- Petrol tank for a spraying drone's engine, at least 3 litres, at the front of the top plate.
- Datum: the outlet's axis, on the centreline, at floor level.
- The outlet hangs through a 58 mm window in the plate; its hose turns away 59 mm below the floor. A level sensor enters from below, 50 mm to the side.
- M5 screws come from below at 124 mm to each side, 31 mm ahead, and 120 mm to each side, 16 mm behind.
- Outlet, sensor and threaded bosses have 14 mm spigots, and 26 mm flanges that are welded flat against the tank from below.
- The filler neck has a 51 mm spigot; its foot is 138 mm up and 5 mm ahead.
- Room: 213 mm to each side, 54 mm ahead; the spray tank's wall is 43.5 mm behind.
- 2.4 kg of sloshing petrol, sun, vibration, up to 0.1 bar inside.
- 100 a year.

A closed hollow shell at 100 a year points to rotational moulding: the mould is cheap and needs no core. HDPE bears petrol and lets the bought bosses, outlet and neck be welded on.

The wall is 3 mm all round. Main edges have a 12 mm radius, the floor's edge 7 mm and inside corners a 2 mm cove, so the powder can build an even skin. The rear wall leans forward by 1° to release from the mould, and at the floor it stays 1 mm clear of the spray tank.

A sump 54 mm across and 18 mm deep collects the last petrol at the outlet and passes the window with 2 mm around it. Six 14 mm holes take the bosses, outlet and sensor.

The floor's edge is tighter for the sake of the two front bosses: their flanges reach 44 mm ahead of the outlet's axis. With a 12 mm radius the flat floor would end at 40 mm, and the weld could leak petrol. With 7 mm it runs to 45 mm, so the flanges seat all round.

The upper front slopes back, so a raised step gives the filler neck a level seat. I estimate 3.3 litres, to be measured on the first moulding.

The model, in build123d:

```python
"""Fuel tank. The nose points to -y, and the outlet's axis meets the floor at (0, -159, 501)."""

import math
from functools import cache
from build123d import *

TANK_Z = 501
TANK_R = 12
TANK_WALL = 3
TANK_ROWS = [(513, 199, 129), (580, 196, 127), (653, 108, 70)]  # height, half width and half flat, inside the edge radius
TANK_SPLIT = -116
FUEL_ROOF = 618
FUEL_ROWS = [(490, 200, 129.7), *TANK_ROWS[1:]]  # the same walls, run on below the floor, which cuts them off
FUEL_EDGE_R = 7  # round the floor, so that the front bosses' flanges lie on the flat
SPRAY_NECK = (15, 116, 676, 716)  # y, thread, foot, top
FUEL_NECK = (-164, 60, 639, 665)
TANK_COVE = 2
NECK_SPIGOT = 9  # less than the thread
FUEL_BOSSES = [(s * x, y) for s in (-1, 1) for x, y in ((124, -190), (120, -143))]  # one front and one rear on each side
SUMP_D, SUMP_R, SUMP_DRAFT = 54, 6, 3
SPRAY_SUMP = (0, -71, TANK_Z - 30)  # at the front wall, since it sprays nose down
FUEL_SUMP = (0, -159, TANK_Z - 18)
FUEL_LEVEL = (50, -159, TANK_Z)
BOSS_HOLE = 14
Z = Vector(0, 0, 1)
UP = (Align.CENTER, Align.CENTER, Align.MIN)
CUT = Mode.SUBTRACT


def facing(point, way):
    """A place at the point whose z looks that way."""
    return Plane(origin=point, z_dir=way).location


def rod(points, way, d, length, mode=Mode.ADD):
    """Cylinders that start at the points and run that way."""
    with Locations(*[facing(p, way) for p in points]):
        Cylinder(d / 2, length, align=UP, mode=mode)


def hole(points, way, d, depth):
    rod(points, way, d, depth, CUT)


def level(points, z):
    return [(x, y, z) for x, y in points]


def turned(point, angle):
    c, s = math.cos(math.radians(angle)), math.sin(math.radians(angle))
    return point[0] * c - point[1] * s, point[0] * s + point[1] * c


def joined(runs):
    """A face from arcs (three points) and corners (one point), with lines between them."""
    edges = []
    for run, after in zip(runs, runs[1:] + runs[:1]):
        if len(run) == 3:
            edges.append(Edge.make_three_point_arc(*run))
        if (run[-1] - after[0]).length > 1e-6:
            edges.append(Edge.make_line(run[-1], after[0]))
    face = Face(Wire(edges))
    return face if face.normal_at().Z > 0 else -face


def outline(*points):
    """A polygon through (x, y) or (x, y, corner radius)."""
    at, runs = [Vector(p[0], p[1]) for p in points], []
    for k, p in enumerate(points):
        if len(p) == 2:
            runs.append([at[k]])
            continue
        a, b = (at[k - 1] - at[k]).normalized(), (at[(k + 1) % len(at)] - at[k]).normalized()
        half = math.acos(a.dot(b)) / 2
        leg = p[2] / math.tan(half)
        runs.append([at[k] + a * leg, at[k] + (a + b).normalized() * (p[2] / math.sin(half) - p[2]), at[k] + b * leg])
    return joined(runs)


def spun(*points, mode=Mode.ADD):
    """A profile of (radius, z) revolved about z."""
    revolve(Plane.XZ * outline(*points), Axis.Z, mode=mode)


def octagon(half, flat, r=None):
    return outline(*[(*turned((half, s * flat), a), *([r] if r else [])) for a in (0, 90, 180, 270) for s in (-1, 1)])


def tank_core(front):
    """The faceted body that a tank's rounded skin goes round."""
    with BuildPart() as core:
        loft([Pos(0, 0, z) * octagon(half, flat) for z, half, flat in (FUEL_ROWS if front else TANK_ROWS)], ruled=True)
        side = -1 if front else 1
        split(bisect_by=Plane(origin=(0, TANK_SPLIT + side * (TANK_R + 0.5), TANK_ROWS[0][0]), z_dir=turned_up(side)))
        if front:
            split(bisect_by=Plane.XY.offset(FUEL_ROOF), keep=Keep.BOTTOM)
    return core.part


def turned_up(side):
    """The normal of the wall between the tanks, with its draft."""
    return (0, side * math.cos(math.radians(1)), -math.sin(math.radians(1)))


def rounded(core, r):
    return core.solid().offset_3d([], r, kind=Kind.ARC)


@cache
def tank_body(front, inset=0):
    y, d, foot, _ = FUEL_NECK if front else SPRAY_NECK
    roof = FUEL_ROOF + 2 if front else TANK_ROWS[-1][0]
    r = d / 2 + 2 - inset
    with BuildPart() as body:
        add(rounded(tank_core(front), TANK_R - inset))
        if front:
            split(bisect_by=Plane.XY.offset(TANK_Z + inset))
            fillet(body.faces().sort_by(Axis.Z)[0].edges(), FUEL_EDGE_R - inset)
            with BuildPart(mode=Mode.PRIVATE) as step:
                loft([Pos(0, y, z) * outline((-w, -front_y), (w, -front_y), (w, 30), (-w, 30))
                      for z, w, front_y in ((560, 58, 31), (roof, 55, 30))], ruled=True)
            add(rounded(step.part, TANK_R - inset))
            fillet(body.edges(Select.NEW), TANK_COVE + inset)
        with BuildPart(mode=Mode.PRIVATE) as collar:
            spun((0, roof), (r, roof), (r, foot - inset, 3.5 - inset), (0, foot - inset))
        add(Pos(0, y, 0) * collar.part)
        fillet(body.edges(Select.NEW), TANK_COVE + inset)
        *at, low = FUEL_SUMP if front else SPRAY_SUMP
        with BuildPart(mode=Mode.PRIVATE) as sump:
            wall = [(SUMP_D / 2 - inset + (z - TANK_Z) * math.tan(math.radians(SUMP_DRAFT)), z) for z in (low + inset, TANK_Z + 2 * TANK_WALL)]
            spun((0, wall[0][1]), (*wall[0], SUMP_R - inset), wall[1], (0, wall[1][1]))
        add(Pos(*at) * sump.part)
        fillet(body.edges(Select.NEW), TANK_COVE + inset)
    return body.part


FUEL_PORTS = [*level(FUEL_BOSSES, TANK_Z), FUEL_SUMP, FUEL_LEVEL]
front = True
ports = FUEL_PORTS

y, d, foot, _ = FUEL_NECK if front else SPRAY_NECK
with BuildPart() as shell:
    add(tank_body(front))
    add(tank_body(front, TANK_WALL), mode=CUT)
    hole([(0, y, foot)], -Z, d - NECK_SPIGOT, 2 * TANK_WALL)
    hole(ports, Z, BOSS_HOLE, 2 * TANK_WALL)

result = shell.part
```
